Four of these panels form the sloping roof of a seabed hood, which must catch rising gas over at least 10 m² and lead it inward. Measured from the well axis and the panels' lower edge, the eight-sided peak above has 55° walls that meet the panel's upper face 1,113 mm out and 392 mm up. At each end stands a saddle, its side wall 212 mm from the hood's diagonal plane. A flat deck 2.84 m square must fit inside, its top 104 mm above the lower edge. A tube rail 910 mm wide, centre to centre, hangs from the panel, its two legs lapping the inside of the outer edge by 150 mm; an ROV may load it with 2.2 kN, which ribs under the roof share. The hood is gas-tight, painted and guarded by anodes. The yearly need is 48.

Roof and outer skirt are one piece of 5 mm S355, laser cut and folded once. The fold replaces a weld about 2.7 m long that would have to be gas-tight, and it stiffens the free edge.

The skirt is 183 mm deep along its slope, enough for the rail's 150 mm lap. It flares by 10° to 1,682 mm from the axis, so the four skirts enclose 3.36² = 11.3 m², saddles included. It stands over 240 mm clear of the deck. Between the top of the skirt and the foot of the peak the roof rises at 21°, so gas runs inward without a flat spot.

The ends are cut to follow the saddles' walls, which makes the panel wider toward the outside. The upper edge follows the peak's foot and leaves a 15 mm lip inside it for the weld. The fold has a 10 mm inside radius, twice the plate thickness.

The model, in CadQuery:

```python
"""Roof panel, with its roof lying flat.

The origin is the inside corner of roof and skirt at mid-width, 1650 from the well axis and 180 above the lower edge.
x runs across, y up the roof, and z out of its upper face.
"""

from math import atan2, cos, degrees, radians, sin, sqrt, tan
import cadquery as cq


def sind(angle):
    return sin(radians(angle))


def cosd(angle):
    return cos(radians(angle))


def tand(angle):
    return tan(radians(angle))


PLATE = 5  # shell plate
GAP = 0.05  # root gap of the welds
EAVE, EAVE_Z = 1650, 180  # inside corner of roof and skirt
ROOF_SLOPE, SKIRT_SLOPE, FOLD_R = 21, 80, 10
ROOF_LIP = 15  # roof inside the peak's foot
TOP_Z = 1460
TOP_T = 12
PEAK_SLOPE, PEAK_TOP = 55, 375  # inner face of the octagonal peak, and its half width at the top
PEAK_Z = TOP_Z - TOP_T - GAP - PLATE * cosd(PEAK_SLOPE)
OCTANT = 22.5
SADDLE_R = 212
ROOF_BASE = EAVE_Z + EAVE * tand(ROOF_SLOPE) + PLATE / cosd(ROOF_SLOPE) + GAP  # what stands on the roof, carried on to the axis
PEAK_APEX = PEAK_Z + PEAK_TOP * tand(PEAK_SLOPE)  # the peak's inner faces, carried on to the axis
CHEEK_SIDE = SADDLE_R + GAP


def meet(z1, slope1, z2, slope2):
    """(r, z) where two lines cross that fall outward from the heights z1 and z2 on the axis."""
    r = (z1 - z2) / (tand(slope1) - tand(slope2))
    return r, z1 - r * tand(slope1)


FOOT_R = meet(PEAK_APEX, PEAK_SLOPE, ROOF_BASE, ROOF_SLOPE)[0]
HIP_SLOPE = degrees(atan2(tand(ROOF_SLOPE), sqrt(2)))
HIP_R = meet(PEAK_APEX, PEAK_SLOPE, ROOF_BASE - CHEEK_SIDE * tand(HIP_SLOPE), HIP_SLOPE)[0]  # where peak, roof and saddle meet
FOLD = SKIRT_SLOPE - ROOF_SLOPE
SETBACK = FOLD_R * tand(FOLD / 2)
SKIRT_L = EAVE_Z / sind(SKIRT_SLOPE)


def polar(r, angle):
    return r * cosd(angle), r * sind(angle)


def mirrored(points):
    """An outline from its half on the side of +x."""
    return [*points, *[(-x, y) for x, y in reversed(points)]]


def front_slope(r, z, slope):
    """A plane on the hood's front: x across, y up the slope, z outward."""
    return cq.Plane(origin=(0, -r, z), xDir=(1, 0, 0), normal=(0, -sind(slope), cosd(slope)))


ROOF_PLANE = front_slope(EAVE, EAVE_Z, ROOF_SLOPE)


def panel_half(r):
    """Half the width of a roof panel between two saddles, r from the axis."""
    return r - CHEEK_SIDE * sqrt(2)


def roof_outline():
    hip = (HIP_R + CHEEK_SIDE) / sqrt(2) - ROOF_LIP
    plan = [(panel_half(r), r) for r in (EAVE - SETBACK * cosd(ROOF_SLOPE), hip)] + [((FOOT_R - ROOF_LIP) * tand(OCTANT), FOOT_R - ROOF_LIP)]
    return [(x, (EAVE - r) / cosd(ROOF_SLOPE)) for x, r in plan]


def skirt_outline():
    return [(panel_half(EAVE + down * cosd(SKIRT_SLOPE)), -down) for down in (SKIRT_L, SETBACK)]


plan = (
    cq.Workplane("XY", origin=(0, 0, -TOP_Z))
    .polyline(mirrored([(panel_half(r), -r) for r in (EAVE + FOLD_R, EAVE - 2 * FOLD_R)]))
    .close()
    .extrude(2 * TOP_Z)
)
bend = (  # the room inside the fold, from cheek to cheek
    cq.Workplane(cq.Plane(origin=(-EAVE, SETBACK, -FOLD_R), xDir=(0, 0, 1), normal=(1, 0, 0)))
    .lineTo(FOLD_R, 0)
    .threePointArc(polar(FOLD_R, FOLD / 2), polar(FOLD_R, FOLD))
    .close()
    .extrude(2 * EAVE)
    .intersect(cq.Workplane(obj=plan.val().moved(cq.Location(ROOF_PLANE).inverse)))
)
skirt = (
    cq.Workplane("XY")
    .transformed(rotate=(FOLD, 0, 0))
    .polyline(mirrored(skirt_outline()))
    .close()
    .extrude(PLATE)
)
panel = (
    cq.Workplane("XY")
    .polyline(mirrored(roof_outline()))
    .close()
    .extrude(PLATE)
    .union(cq.Workplane(obj=bend.faces("%CYLINDER").val().thicken(PLATE)))
    .union(skirt)
)

result = panel
```
